Users look through the lid of a centrifuge to see whether the rotor has stopped. This part closes that opening. Heights are from the upper face of the lid's inner wall, in mm.
- Inner wall: 2.5 thick, with a 32 mm hole.
- Outer skin: a 28 mm hole on the same axis, through a collar 32 across whose lower end is at height 1.5. The skin's surface round the hole is at height 6, and the window should lie flush with it.
- The two walls are screwed together round it; no other fastening is wanted.
- Clear view at least 20 across.
- Wiped often with 70% ethanol.
- 3,000 a year.

Ethanol rules out acrylic, which crazes, so the window is moulded in clear polycarbonate in a polished tool.

The two lid walls leave a 1.5 mm slot between them, and a flange of just that thickness fills it. At 35.6 mm across it's wider than both holes, so closing the lid traps the window. Above the flange a 27.6 mm plug rises through the skin's hole with about 0.2 mm of play a side and ends flush at height 6, leaving no deep pocket for dirt.

A solid plug would be thick and would sink and distort the view. It's therefore a cup: a 2 mm pane on a wall of about 1.9 mm, with a clear view of 23.6 mm. Below the flange a skirt, 31.2 mm across, centres the window in the inner wall's hole and hangs 2.5 mm beneath it.

The part in OpenSCAD (millimetres):

```openscad
// Window.

$fn = 180;

WALL = 2.5;
WINDOW_D = 28;
WINDOW_Z = 148.5;
CEILING_Z = 140;

r = WINDOW_D / 2 - 0.2;
top = WINDOW_Z - CEILING_Z - WALL;

flange = 1.5;
rounding = 1;
steps = 24;

// The window's side leans in by 0.1 from the flange to the top.
lean = atan(0.1 / (top - flange));
round_z = top - rounding;
round_r = r - (round_z - flange) * tan(lean) - rounding / cos(lean);

rotate_extrude()
    polygon(concat(
        [
            [0, top - 2],
            [r - 2, top - 2],
            [r - 1.9, 0],
            [r, -0.5],
            [r + 0.1, -5],
            [r + 1.8, -5],
            [r + 1.9, 0],
            [r + 4, 0],
            [r + 4, flange],
            [r, flange]
        ],
        [
            for (i = [0 : steps])
                let (a = lean + (90 - lean) * i / steps)
                [round_r + rounding * cos(a), round_z + rounding * sin(a)]
        ],
        [[0, top]]
    ));
```
